Dust bin for a robot cleaner: at least 400 ml, contents visible, lifted straight up. Datum: body centre on the floor, +y ahead, mm.

Room: x ±78.8 at the floor plate (z 12), ±80 above z 48; y −74.9 to 17.7. In front, a roller hood fills the space up to z 41.3; its back stands upright at y −11 up to z 22.5 and above that slants at 45°, z = y + 33.5, with a 3 mm foam seal squeezed to 2 round an opening 72 wide, y −6.5 to 3. Behind, an air duct leans back 6° from y −70 at z 12, with a like seal 120 × 44 centred at z 34. A filter 107 × 33 × 9, with 3.5 of mesh and foam before it, goes in from behind. The cover lies at z 66 on 2 mm foam squeezed to 1.35; its side catches, 16 wide, hang at y −26 to z 43, with windows from z 49.5. A flap needs three 2.4 pegs 26 apart at y 11. 60,000 a year.

The owner must see the dust, so the bin is clear ABS, injection moulded with 2 mm walls.

Its front steps over the roller hood and follows the 45° slant, and its rear leans 6° like the duct. The front face therefore closes on its seal in the last 1.4 mm of lowering; the rear one does so over the last 10 mm, with a little rubbing. Using the space above the hood brings the volume to about 450 ml.

The filter sits in a pocket 110 × 36 in the rear wall, formed by a slide. A grille with 2.4 mm bars in front of it supports mesh and foam. Left solid, the floor under the pocket would be 4 mm thick, twice the other walls, so it would show sink marks and take about four times as long to cool. It is therefore hollowed 2 mm deep from below, over x ±55 and y −66 to −51.5; this leaves 2 mm all round, and the rear face whole for its seal.

A channel 2.2 deep in each side takes the cover's catch, so it does not stick out into the room's narrow gap. A barb standing out 1.4 enters the catch's window. Below it a scoop 4.7 deep lets a fingertip pull the catch free. Three 2.4 mm pegs hold the flap. Inner corners have a radius of 1, so dust tips out.

CAD program (CadQuery, mm):

```python
"""Bin."""

import math
import cadquery as cq


def tan(angle):
    return math.tan(math.radians(angle))


WALL = 2
DRAFT, FINE_DRAFT = 1, 0.6
CORNER = WALL / 2  # radius inside a corner between walls
SEAL_GAP = 1.35
UNDERSIDE = 10
FLOOR = UNDERSIDE + WALL
ROLLER_Y = 17
ROLLER_D = 38
ROLLER_Z = ROLLER_D / 2
HOOD_R = 20.5
HOOD_WALL = 1.8
HOOD_BACK = -11
RAMP = ROLLER_Z - ROLLER_Y + (HOOD_R + HOOD_WALL) * math.sqrt(2)  # the hood's slanted back lies on z = y + RAMP
INLET_W, INLET_Y = 72, (-6.5, 3)
BIN_HALF, BIN_FOOT, BIN_TOP, BIN_REAR, BIN_FRONT, BIN_LEAN = 79.3, FLOOR, 66, -68, 16.8, 6
GASKET_GAP = 2
BIN_RAMP = RAMP + GASKET_GAP * math.sqrt(2)
BIN_STEP = ROLLER_Z + HOOD_R + HOOD_WALL + 2.2
BIN_RIM, NICHE_X, NICHE_W = BIN_TOP - SEAL_GAP, BIN_HALF - 2.2, 20
BARB_W = 8
BARB_Z = 49.5
BARB_OUT = 1.15
SCOOP_W, SCOOP_DEEP, SCOOP_TOP = 17, 5, BARB_Z - 1  # room for a fingertip behind the end of each catch
FILTER_W = 110
FILTER_Z = (16, 52)
FILTER_SEAT = -51.5
BAIL_Y = -26
FLAP_PEGS = (-26, 0, 26)
FLAP_PEG = 2.4
FLAP_PEG_Y = 11
FLAP_SEAT = BIN_STEP + WALL
FILTER_GASKET = (FILTER_W + 10, 44, 4), (FILTER_W - 2, 35.4, 2)


def prism(x, y, z, radius=0, angle=DRAFT, on="XY"):
    """A rectangle set at z[0] and drawn to z[1]. It narrows by the draft angle on the way; a negative angle widens it."""
    (x0, x1), (y0, y1), (z0, z1) = x, y, z
    if angle < 0:
        grow = abs(z1 - z0) * tan(-angle)
        return prism((x0 - grow, x1 + grow), (y0 - grow, y1 + grow), (z1, z0), radius + grow if radius else 0, -angle, on)
    base = (
        cq.Workplane(on)
        .workplane(offset=z0)
        .center((x0 + x1) / 2, (y0 + y1) / 2)
        .rect(x1 - x0 - 2 * radius, y1 - y0 - 2 * radius)
    )
    if radius:
        base = base.offset2D(radius)
    return base.extrude(z1 - z0, taper=angle)


def across(points, x0, x1):
    """A side view (y, z) drawn along x."""
    return cq.Workplane("YZ").workplane(offset=x0).polyline(points).close().extrude(x1 - x0)


def grown(body, amount):
    """The body made thicker by amount all round, with its outer edges rounded."""
    shells = body.solids().val().shell([], amount).Shells()
    skin = max(shells, key=lambda shell: shell.BoundingBox().DiagonalLength)
    return cq.Workplane(obj=cq.Solid.makeSolid(skin))


def twins(body):
    """A feature on the right side, and its mirror image on the left."""
    return body.mirror("YZ", union=True)


def bin_rear(z):
    return BIN_REAR - (z - BIN_FOOT) * tan(BIN_LEAN)


def inlet(z0, z1, ramp):
    slope = [(-12, -12 + ramp - 6), (8, 8 + ramp - 6), (8, 8 + ramp + 6), (-12, -12 + ramp + 6)]
    return prism((-INLET_W / 2, INLET_W / 2), INLET_Y, (z0, z1), 3, 0).intersect(across(slope, -50, 50))


def bin_block(inset, kink_round=0):
    """The bin with square edges, before its niches."""
    ramp, step, knee = BIN_RAMP + inset * math.sqrt(2), BIN_STEP + inset, HOOD_BACK - GASKET_GAP - inset
    foot, top = BIN_FOOT + inset, BIN_TOP + 1
    kinks = [(knee, knee + ramp), (step - ramp, step)]
    side = [(bin_rear(foot) + inset, foot), (knee - 0.3, foot), *kinks, (30, step), (30, top), (bin_rear(top) + inset, top)]
    block = across(side, -90, 90)
    if kink_round:
        lower, upper = [cq.selectors.NearestToPointSelector((0, y, z)) for y, z in kinks]
        block = block.edges(lower + upper).fillet(kink_round)
    return block.intersect(prism((inset - BIN_HALF, BIN_HALF - inset), (-90, BIN_FRONT - inset), (BIN_TOP, 0)))


def bin_hollows(grow):
    """The right niche, and the finger scoop in it."""
    # A channel in each side of the bin holds a catch of the cover, outside the seal.
    niche_y = NICHE_W / 2 + grow
    niche = prism((NICHE_X - grow, NICHE_X + 10 + grow), (BAIL_Y - niche_y, BAIL_Y + niche_y), (BIN_TOP, 0), angle=-DRAFT)
    scoop_x, scoop_y = SCOOP_DEEP + grow, SCOOP_W / 2 + grow
    scoop = prism((NICHE_X - scoop_x, NICHE_X + scoop_x), (BAIL_Y - scoop_y, BAIL_Y + scoop_y), (SCOOP_TOP + grow, 0), angle=-DRAFT)
    return niche, scoop


def bin_room():
    inset = WALL + CORNER
    niche, scoop = bin_hollows(inset)
    room = bin_block(inset).cut(twins(niche)).cut(twins(scoop)).cut(filter_house(CORNER))
    return grown(room, CORNER)


def bin_outside():
    inset, land = WALL + CORNER, FILTER_GASKET[0][0] / 2
    niche, scoop = bin_hollows(0)
    niche = niche.edges("not(<Z or >Z)").fillet(CORNER)
    scoop = scoop.edges("not(<Z)").fillet(CORNER)
    heel = [(BIN_REAR, BIN_FOOT), (BIN_REAR + 2 * inset, BIN_FOOT), (bin_rear(BIN_FOOT + 2 * inset), BIN_FOOT + 2 * inset)]
    above = cq.Workplane(origin=(0, 0, BIN_RIM)).box(200, 200, 20, centered=(True, True, False))
    return (
        grown(bin_block(inset, inset + WALL), inset)
        .cut(above)
        .union(across(heel, -land, land))  # a square heel, for the filter's gasket
        .cut(twins(niche))
        .cut(twins(scoop))
    )


def filter_pocket(grow, y0, y1):
    """Drawn along y; it widens toward the rear."""
    return prism(
        (-FILTER_W / 2 - grow, FILTER_W / 2 + grow),
        (FILTER_Z[0] - grow, FILTER_Z[1] + grow),
        (-y0, -y1),
        2,
        -FINE_DRAFT,
        "XZ",
    )


def filter_house(grow=0):
    half = FILTER_W / 2 + WALL + grow
    return prism((-half, half), (-95, FILTER_SEAT + 2.1 + grow), (BIN_FOOT, FILTER_Z[1] + 1.8 + grow), 2 + grow, FINE_DRAFT)


def make_bin():
    pegs = (
        cq.Workplane(origin=(0, FLAP_PEG_Y, BIN_STEP))
        .pushPoints([(x, 0) for x in FLAP_PEGS])
        .circle(FLAP_PEG / 2)
        .extrude(FLAP_SEAT + 2.8 - BIN_STEP)
    )
    room = bin_room().cut(pegs)

    barb = (
        cq.Workplane("XZ")
        .workplane(offset=-BAIL_Y - BARB_W / 2)
        .polyline([(NICHE_X - 1, BARB_Z), (NICHE_X + BARB_OUT, BARB_Z), (NICHE_X + BARB_OUT, BARB_Z + 0.8), (NICHE_X - 1, BARB_Z + 5)])
        .close()
        .extrude(BARB_W)
    )
    pocket = filter_pocket(0, FILTER_SEAT, -80).faces(">Y").edges().fillet(CORNER)
    hollow = (
        prism((-FILTER_W / 2, FILTER_W / 2), (BIN_REAR + WALL, FILTER_SEAT), (BIN_FOOT, FILTER_Z[0] - WALL), 1.5)
        .faces(">Z")
        .edges()
        .fillet(CORNER)
    )
    # grille in front of the filter
    grille = (
        cq.Workplane("XZ", origin=(0, FILTER_SEAT, sum(FILTER_Z) / 2))
        .rarray(13, 16, 8, 2)
        .rect(10.6, 13.6)
        .extrude(-2.4)
        .edges("|Y")
        .fillet(1)
    )
    return (
        bin_outside()
        .union(twins(barb))
        .cut(room)
        .cut(pocket)
        .cut(inlet(20, 50, BIN_RAMP + 3.2).translate((0, -2.2, 0)))
        .cut(hollow)  # keeps the floor under the filter as thin as the walls
        .cut(grille)
    )


result = make_bin()
```
